Nine switches on a sloping instrument panel need a wipeable cover that shows the finger where to press. Taking the middle of the keypad's front edge as origin, they stand at (-42, 50), (-18, 50), (6, 50), (-42, 35), (-18, 35), (41, 35), (41, 50), (41, 65) and (41, 87) mm. The cover is bonded to a 1 mm spacer, with a cell 12 mm high round each switch: 20 mm wide for the first five, 18 mm for those at x 41. Channels 3 mm wide in the spacer join the cells to a vent into the case, so that their air can escape. The switches' stems end 0.5 mm above the spacer and travel 0.25 mm at 2.6 N. The panel's recess is 178.4 mm wide, with 3.2 mm front corners, and starts 0.2 mm ahead of the origin. Behind, a bezel's edge curves from y 104.2 at the sides to 106.8 in the middle. Splashes and 70% ethanol are usual; 3,000 covers a year.

A closed film keeps liquid out and still lets a finger move each stem by 0.25 mm. I take PET, which bears ethanol and flexing, at 0.26 mm, the thinnest film our forming process handles. A thicker one would add to the key force.

The keys are embossed hot over a plate. They rise by 0.5 mm, so the film's underside just meets the stems. Each foot is as wide and as high as its spacer cell, and the flat top is 1 mm smaller each way: 19 x 11 or 17 x 11 mm. The sides slope at 45°; steeper ones would stretch the film more. Corners have a 1 mm radius, and the outer ends of some keys 4 mm, which marks the ends of rows and of the column.

The outline is routed after forming. It is 178 mm wide and follows the bezel's curve, which leaves 0.2 mm all round.

The part in FreeCAD (millimetres):

```python
"""Overlay. The keypad's front edge lies at y = 33, so y is 33 more than from the brief's origin; z = 0 is the film's underside."""

import math

import FreeCAD as App
import Part
from FreeCAD import Vector

PANEL_W = 178
PANEL_FRONT = 33
PANEL_SEAM = 137
PANEL_R = 3
SEAM_APEX, SEAM_R = 5, 1500
OVERLAY_T = 0.26  # the thinnest film that can be formed here
KEY_H = 11
KEY_R = 1
KEY_END_R = 4
KEY_RISE = 0.5
KEYS = {"mode": (-42, 83, 19), "cal": (-18, 83, 19), "sc": (6, 83, 19),  # x, y, width
        "sto": (-42, 68, 19), "rcl": (-18, 68, 19), "down": (41, 68, 17),
        "ok": (41, 83, 17), "up": (41, 98, 17), "power": (41, 120, 17)}
KEY_ENDS = {"mode": (-1, 0), "sto": (-1, 0), "sc": (1, 0), "up": (0, 1), "down": (0, -1)}  # the side that is rounded


def rounded(corners, z):
    """A closed wire at height z through corners (x, y, radius)."""
    points = [Vector(x, y, z) for x, y, radius in corners]
    arcs = []
    for i, (x, y, radius) in enumerate(corners):
        point = points[i]
        before = (points[i - 1] - point).normalize()
        after = (points[(i + 1) % len(points)] - point).normalize()
        half = before.getAngle(after) / 2
        length = radius / math.tan(half)
        inward = (before + after).normalize()
        arcs.append((point + before * length,
                     point + inward * (radius / math.sin(half) - radius),
                     point + after * length))
    edges = []
    for i, (start, middle, end) in enumerate(arcs):
        edges.append(Part.Arc(start, middle, end).toShape())
        edges.append(Part.LineSegment(end, arcs[(i + 1) % len(arcs)][0]).toShape())
    return Part.Wire(edges)


def both_sides(corners):
    """The right half of an outline, and its mirror image."""
    return [*corners, *[(-x, *rest) for x, *rest in reversed(corners) if x]]


KEYPAD_OUTLINE = both_sides([(PANEL_W / 2, PANEL_FRONT, PANEL_R), (PANEL_W / 2, PANEL_SEAM, 0.5), (0, PANEL_SEAM + SEAM_APEX, SEAM_R)])


def pillows(z):
    """The raised keys, standing on z."""
    keys = []
    for name, (x, y, width) in KEYS.items():
        end = KEY_ENDS.get(name, (0, 0))
        sections = []
        for inset in (0, KEY_RISE):  # the sides lean in at 45 degrees
            corners = [(x + u * (width / 2 + KEY_RISE - inset),
                        y + v * (KEY_H / 2 + KEY_RISE - inset),
                        (KEY_END_R if u == end[0] or v == end[1] else KEY_R) - inset)
                       for u, v in ((1, -1), (1, 1), (-1, 1), (-1, -1))]
            sections.append(rounded(corners, z + inset))
        keys.append(Part.makeLoft(sections, True, True))
    return keys


overlay = Part.Face(rounded(KEYPAD_OUTLINE, 0)).extrude(Vector(0, 0, OVERLAY_T))
overlay = overlay.fuse(pillows(OVERLAY_T)).removeSplitter()
overlay = overlay.cut(pillows(0)).removeSplitter()

result = overlay
Part.show(result)
```
